A ring is wanted to keep a motor's magnetised rotor core 2.7 mm away from the ball bearing beside it. It turns with the shaft. Each motor takes one at either end, so 100,000 a year are needed.

- Shaft: 4.0 mm, rising over the last 0.5 mm before the core to 4.08 mm.
- Bearing: inner ring 5.6 mm outside diameter; the shield round it stands still and lies 0.3 mm back from the ring's face.
- Core: flat end face, with holes that begin 3.1 mm from the axis.
- The bearing is pressed on until it meets the ring, and a spring then loads it with about 5 N.
- The ring must not lead the core's flux into the bearing.
- Length within 0.05 mm, since it sets the bearing's place.
- Surroundings up to about 130 °C.

A steel ring would carry the core's flux straight into the bearing, so this one is plastic. Glass-filled PBT is stiff enough to stop the bearing as it is pressed on and keeps its length when warm. Moulding suits a plain ring in this number.

The length is the 2.7 mm asked for. The 4.1 mm hole passes the shaft's 4.08 mm beside the core, so the ring seats flat on the core.

Outside it measures 5.8 mm. That backs the 5.6 mm inner ring right out to its rim, and the 0.1 mm that stands over is clear of the shield, which lies 0.3 mm back. It also stays inside the holes in the core's face. Both ends of the hole have a 0.2 mm chamfer, so the ring threads on easily and can't be fitted the wrong way round.

The part in CadQuery (millimetres):

```python
"""Spacer."""

import cadquery as cq

SPACER_L = 2.7
SPACER_D = 5.8
SPACER_HOLE_D = 4.1
SPACER_LEAD_IN = 0.2

result = (
    cq.Workplane("XY")
    .circle(SPACER_D / 2)
    .circle(SPACER_HOLE_D / 2)
    .extrude(SPACER_L)
    .edges("%CIRCLE")
    .edges(cq.selectors.RadiusNthSelector(0))
    .chamfer(SPACER_LEAD_IN)
)
```
